On a robotic camera head, a bracket stands out from a vertical tilting plate and carries the camera's clamp. Distances are from the plate's face and from the bracket's top.

- Plate: 88 mm wide. Two Ø6.6 holes, 65 mm apart, lie 6.5 mm below the top; M6 screws from behind reach 9 mm past the face. Two Ø4.02 dowel holes, also 65 mm apart, lie 15.5 mm below the top.
- Clamp: flat underside, 80 mm wide, from 74.5 to 119 mm out. Four M5 threads at 90 and 108 mm out, 18 mm each side of the middle.
- A hand knob dips below the top from 154 mm outward.
- The top can sit up to 149 mm below the tilt axis, and everything must swing within a 204 mm radius.
- Load: a 20 kg camera, centred 100 mm out, at any tilt angle.
- Low mass matters. 150 a year.

This is a cantilever: 196 N at 100 mm gives 19.6 N m at the plate. I mill it from 6061-T6 flat bar, which allows deep pockets without tooling.

The root is 22 mm thick. With the camera upside down the bracket tips about its upper edge, only 6.5 mm from the M6 screws, so each carries 19.6 / 0.0065 / 2 = 1,500 N; upright it is 630 N. Two dowels pressed into the root locate it. From 13 to 42 mm out the underside slopes up to 12 mm thickness, because the moment falls toward the tip.

Pockets from below leave a 4 mm top skin with ribs at the edges and in the middle. About 55 mm out, 8.8 N m × 8.3 mm / 4,390 mm⁴ gives 17 MPa, far below the alloy's yield strength. Under the clamp the skin is 6 mm, as the M5 heads bear on it. The shelf is 122 mm long and ends well short of the knob.

CAD program (build123d, mm):

```python
"""Shelf. Its top lies on z = 0, its root on x = 0."""

import math
from functools import cache
from build123d import *

OFFSET = 100  # tilt plate's face to the pan axis
PLATE_W = 88
PITCH = {2: 0.4, 2.5: 0.45, 3: 0.5, 4: 0.7, 5: 0.8, 6: 1}  # ISO 261 coarse
CLEAR = {2: 2.4, 2.5: 2.9, 3: 3.4, 4: 4.5, 5: 5.5, 6: 6.6}  # ISO 273 medium
DRILL_POINT = 140
REAM_STOCK, REAM_RUNOUT = 0.2, 0.7
PRESS = 0.03


def grid(xs, ys):
    return [(x, y) for x in xs for y in ys]


def both(v):
    return -v, v


SHELF_SPAN, SHELF_SCREW, SHELF_DOWEL = 65, 6.5, 15.5  # across, and below the shelf's top
SHELF_DOWEL_D, SHELF_DOWEL_L, SHELF_DEPTH = 4, 12, 10.6
SHELF_L, SHELF_TIP_W, SHELF_ROOT, SHELF_T, SHELF_TIP_R = 122, 80, 22, 12, 3
WAIST, SLOPE, SLOPE_R, ROOT_BEVEL, SHELF_EDGE = (39, 60), (13, 42), 20, 4, 0.6
THIN_X = 46  # the lower edge is bevelled from here to the tip; along the slope it is only broken
SHELF_POCKETS, SHELF_RIM, SHELF_RIB, SHELF_POCKET_R = ((16, 78, 4), (83, 117, 6)), 5, 5, 4.5  # from, to, floor
CLAMP_SCREWS = grid((-10, 8), both(18))  # M5
HIGH = (Align.CENTER, Align.CENTER, Align.MAX)


def section(*corners):
    """Half section for a revolve about z, from corners (diameter, z) or (diameter, z, chamfer); a negative chamfer is a radius."""
    with BuildSketch() as half:
        Polygon(*[(c[0] / 2, c[1]) for c in corners], align=None)
        for d, z, size in (c for c in corners if len(c) == 3):
            corner = half.vertices().sort_by_distance((d / 2, z, 0))[0]
            chamfer(corner, size) if size > 0 else fillet(corner, -size)
    return Plane.XZ * half.sketch


def at(places, z, down=True):
    """Hole mouths on a level; the holes run down from it, or up."""
    return Locations(*[Location((x, y, z), (0 if down else 180, 0, 0)) for x, y in places])


def facing(places, normal):
    """Hole mouths on a face that looks along normal."""
    return Locations(*[Plane(origin=p, z_dir=normal).location for p in places])


@cache
def drilling(d, depth, core, past):
    """The room of a blind hole: d to its depth, then the drill's core and point."""
    point = core / 2 / math.tan(math.radians(DRILL_POINT / 2))
    steps = [(d, -depth), (core, -depth)] if past else []
    with BuildPart() as room:
        revolve(section((0, 0), (d, 0), *steps, (core, -depth - past), (0, -depth - past - point)), Axis.Z)
    return room.part


def runout(pitch):
    return math.ceil(15 * pitch + 0.5) / 10


def tapped(d, depth, pitch=None):
    pitch = pitch or PITCH[d]
    add(drilling(d, depth, d - pitch, runout(pitch)), mode=Mode.SUBTRACT)


def reamed(d, depth):
    add(drilling(d, depth, d - REAM_STOCK, REAM_RUNOUT), mode=Mode.SUBTRACT)


def bored(d, depth):
    Cylinder(d / 2, depth, align=HIGH, mode=Mode.SUBTRACT)


def panel(x0, x1, width, radius, z=0):
    """A rectangle with round corners, on the middle line."""
    with BuildSketch(Plane.XY.offset(z)) as outline:
        with Locations(((x0 + x1) / 2, 0)):
            RectangleRounded(x1 - x0, width, radius)
    return outline.sketch


def shelf_underside():
    """What is cut away under the shelf: the slope from the thick root to the tip."""
    with BuildSketch() as cut:
        Polygon((SLOPE[0], -SHELF_ROOT), (SLOPE[1], -SHELF_T), (SHELF_L + 1, -SHELF_T), (SHELF_L + 1, -SHELF_ROOT), align=None)
        fillet(cut.vertices().sort_by_distance((SLOPE[1], -SHELF_T, 0))[0], SLOPE_R)
    return Plane.XZ * cut.sketch


def shelf_root_pockets():
    (x0, x1, floor), half, between = SHELF_POCKETS[0], SHELF_TIP_W / 2 - SHELF_RIM, SHELF_SPAN / 2 - 6
    with BuildSketch(Plane.XY.offset(-floor)) as pockets:
        with Locations(*grid([(x0 + x1) / 2], both((half + SHELF_RIB / 2) / 2))):
            RectangleRounded(x1 - x0, half - SHELF_RIB / 2, SHELF_POCKET_R)
        with Locations(*grid([(SHELF_RIM + x1) / 2], both((between + SHELF_RIB / 2) / 2))):
            RectangleRounded(x1 - SHELF_RIM, between - SHELF_RIB / 2, SHELF_POCKET_R)  # on between the screws
    return pockets.sketch


def shelf_tip_pocket():
    x0, x1, floor = SHELF_POCKETS[1]
    return panel(x0, x1, SHELF_TIP_W - 2 * SHELF_RIM, SHELF_POCKET_R, -floor)


root, tip = PLATE_W / 2, SHELF_TIP_W / 2
turn = (sum(WAIST) / 2, (root + tip) / 2)
with BuildPart() as shelf:
    with BuildSketch() as plan:
        with BuildLine():
            Polyline((0, 0), (0, root), (WAIST[0], root))
            TangentArc((WAIST[0], root), turn, tangent=(1, 0))
            TangentArc((WAIST[1], tip), turn, tangent=(-1, 0))
            Polyline((WAIST[1], tip), (SHELF_L, tip), (SHELF_L, 0))
            mirror(about=Plane.XZ)
        make_face()
        fillet([v for v in plan.vertices().group_by(Axis.X)[-1] if abs(v.Y) > 1], SHELF_TIP_R)
    extrude(amount=-SHELF_ROOT)
    chamfer([e for e in shelf.faces().sort_by(Axis.Z)[-1].edges() if e.center().X > 1], SHELF_EDGE)
    extrude(shelf_underside(), PLATE_W, both=True, mode=Mode.SUBTRACT)
    with BuildPart(mode=Mode.SUBTRACT):  # the lower edge's bevel
        with Locations((THIN_X, 0, -SHELF_T)):
            Box(SHELF_L, PLATE_W + 1, 2 * SHELF_EDGE, align=(Align.MIN, Align.CENTER, Align.MIN))
        with BuildPart(mode=Mode.SUBTRACT) as thin:
            extrude(plan.sketch, -SHELF_T)
            chamfer(thin.faces().sort_by(Axis.Z)[0].edges(), SHELF_EDGE)
    with BuildSketch(Plane.YZ):
        with Locations(*grid(both(root), [-SHELF_ROOT])):
            RegularPolygon(ROOT_BEVEL, 4)
    extrude(amount=SLOPE[1], mode=Mode.SUBTRACT)
    extrude(shelf_root_pockets(), -SHELF_ROOT, mode=Mode.SUBTRACT)
    extrude(shelf_tip_pocket(), -SHELF_ROOT, mode=Mode.SUBTRACT)
    with at([(x + OFFSET, y) for x, y in CLAMP_SCREWS], 0):
        bored(CLEAR[5], SHELF_T)
    with facing([(0, y, -SHELF_SCREW) for y in both(SHELF_SPAN / 2)], (-1, 0, 0)):
        tapped(6, SHELF_DEPTH)
    with facing([(0, y, -SHELF_DOWEL) for y in both(SHELF_SPAN / 2)], (-1, 0, 0)):
        reamed(SHELF_DOWEL_D - PRESS, SHELF_DOWEL_L / 2)

result = shelf.part
```
